Two angular contact bearings carry a motor's screw shaft, and this ring sets their preload. Measure from the front face of the front bearing, forward.

The ring turns in an M17 x 0.75 thread in an aluminium cap. The thread begins 1.2 ahead of the bearing and ends at 5.5; between thread and bearing the bore is plain, 17 across. The bearing may lie 0.75 nearer or farther. Push only on its outer ring, whose flat land runs from 14.4 to 16.4 across; the inner ring, 9.9 across, rotates, and so does the 8 mm screw that passes through.

The fitter reaches it from the front, with the screw standing through it, and tightens to 0.15 N m, about 50 N, then locks it with adhesive. In use it holds 525 N. 2,000 a year.

Free-cutting brass C360, turned from bar: the fine thread and the pressing face come from the same chucking, so the face is square to the thread and loads the bearing evenly.

It is 5 long. The first 1.2 passes through the plain bore to the bearing, and after the chamfer 3.3 of thread carries the load, or 2.5 with the bearing at its farthest. With the bearing at its middle place the ring ends 0.5 inside the cap's front.

A recess, 14 across and 0.5 deep, keeps the face off everything that rotates. With the outer chamfer of 0.5 a land from 14 to 16 is left, of which 14.4 to 16 touches the bearing. That is 38 mm², or 14 MPa at 525 N. The 9 mm bore clears the screw by 0.5 all round.

Two holes, 1.5 across, 2.5 deep and 12.5 apart, take a pin spanner from the front.

The model, in OpenSCAD:

```openscad
// Preload ring. z = 0 is its front end, with the spanner holes; z runs back, and the face at z = 5 presses on the bearing.

$fn = 96;
eps = 0.01;

LEAD_IN = 0.5;
RING_L = 5;
RING_BORE = 9;
RING_RECESS = 14;
RING_RECESS_DEPTH = 0.5;
RING_PINS = 12.5;
RING_PIN_D = 1.5;
RING_PIN_DEPTH = 2.5;
MOTOR_BEARING_OUTSIDE = 17;  // 706A
RING_D = MOTOR_BEARING_OUTSIDE;

module ring_body() {
    rotate_extrude()
        polygon([
            [RING_BORE / 2, 0],
            [RING_D / 2 - LEAD_IN, 0],
            [RING_D / 2, LEAD_IN],
            [RING_D / 2, RING_L - LEAD_IN],
            [RING_D / 2 - LEAD_IN, RING_L],
            [RING_RECESS / 2, RING_L],
            [RING_RECESS / 2, RING_L - RING_RECESS_DEPTH],
            [RING_BORE / 2, RING_L - RING_RECESS_DEPTH]
        ]);
}

module ring() {
    difference() {
        ring_body();
        for (x = [-RING_PINS / 2, RING_PINS / 2])  // for a pin spanner
            translate([x, 0, -eps])
                cylinder(d = RING_PIN_D, h = RING_PIN_DEPTH + eps);
    }
}

ring();
```
